Behind the piston of a small clamp cylinder on a hand drill there is only a return spring and free air. This cap closes that end.

- Barrel: 20 mm outside, 18 mm bore, with an M20x0.5 male thread on its last 5 mm. Its end face is the datum.
- Spring: 15 mm outside diameter, 1.25 mm wire, 72 mm long free and 35.1 mm fitted. It must rest in the plane of the datum and pushes back with 35 N at rest and 43 N at full stroke.
- The piston moves 8.7 mm towards the cap in about 0.1 s. The air it displaces must get out without slowing it, and drilling chips should stay out.
- The cap comes off with a common hand tool when the piston is serviced.
- It sees no line pressure, but it does see oil, chips and knocks.
- 1,000 a year, one for each drill.

The cap holds 43 N of spring and no pressure, so it can be small and light: a cup turned from 6061 bar, 22 mm across and 6 mm long.

The barrel's end meets the floor of the cup, and the spring rests on that same floor, in the plane asked for. The M20x0.5 thread is 3 mm long, with 1 mm of relief behind it, so the cap screws right home. The wall round the thread is 1 mm.

A 1 mm hole in the middle is the vent. The piston displaces 8.7 × π/4 × 18² = 2,200 mm³. In 0.1 s that leaves at about 28 m/s, too slow to build up a back pressure that matters, and the hole is too small for most chips.

The floor is 2 mm thick. A slot across its back, 1.2 mm wide and 0.8 mm deep, takes a screwdriver and leaves 1.2 mm under it. The rear edge is bevelled.

The cap can fly off when it is unscrewed. The thread lets go after 4 mm, and the spring then still has 72 − 35.1 − 4 = 33 mm to expand and pushes with about 31 N. No thread on so short a cap can prevent that, so the cap warns whoever puts a screwdriver to it: SPRING is engraved beside the slot, 0.2 mm deep and in letters about 3 mm high. The service instructions must say the rest: wear eye protection, press the cap against the barrel through the last turns, then let the spring out slowly by hand.

CAD program (CadQuery, mm):

```python
"""Cylinder cap. Its open end is at z = 0 and its back at z = 6; the barrel's end face, the datum, meets the floor at z = 4."""

import cadquery as cq

DRIVER_SLOT = (1.2, 0.8)
TUBE_OD = 20
CAP_OD = 22
CAP_LENGTH = 6
CAP_CHAMFER = 0.6
WARNING = "SPRING"  # it still pushes when the thread lets go
WARNING_SIZE = 4
WARNING_DEPTH = 0.2

# thread, its relief and the vent
thread = cq.Workplane("XY").circle(TUBE_OD / 2).extrude(3)
relief = cq.Workplane("XY", origin=(0, 0, 3)).circle((TUBE_OD + 0.1) / 2).extrude(1)
vent = cq.Workplane("XY").circle(1 / 2).extrude(CAP_LENGTH)

slot_width, slot_depth = DRIVER_SLOT
driver_slot = cq.Workplane("XY", origin=(0, 0, CAP_LENGTH - slot_depth)).rect(2 * TUBE_OD, slot_width).extrude(slot_depth)

# engraved beside the slot
warning = cq.Workplane("XY", origin=(0, 4.5, CAP_LENGTH - WARNING_DEPTH)).text(WARNING, WARNING_SIZE, WARNING_DEPTH)

cap = (
    cq.Workplane("XY")
    .circle(CAP_OD / 2)
    .extrude(CAP_LENGTH)
    .faces(">Z")
    .edges()
    .chamfer(CAP_CHAMFER)
    .cut(thread)
    .cut(relief)
    .cut(vent)
    .cut(driver_slot)
    .cut(warning)
)

result = cap
```
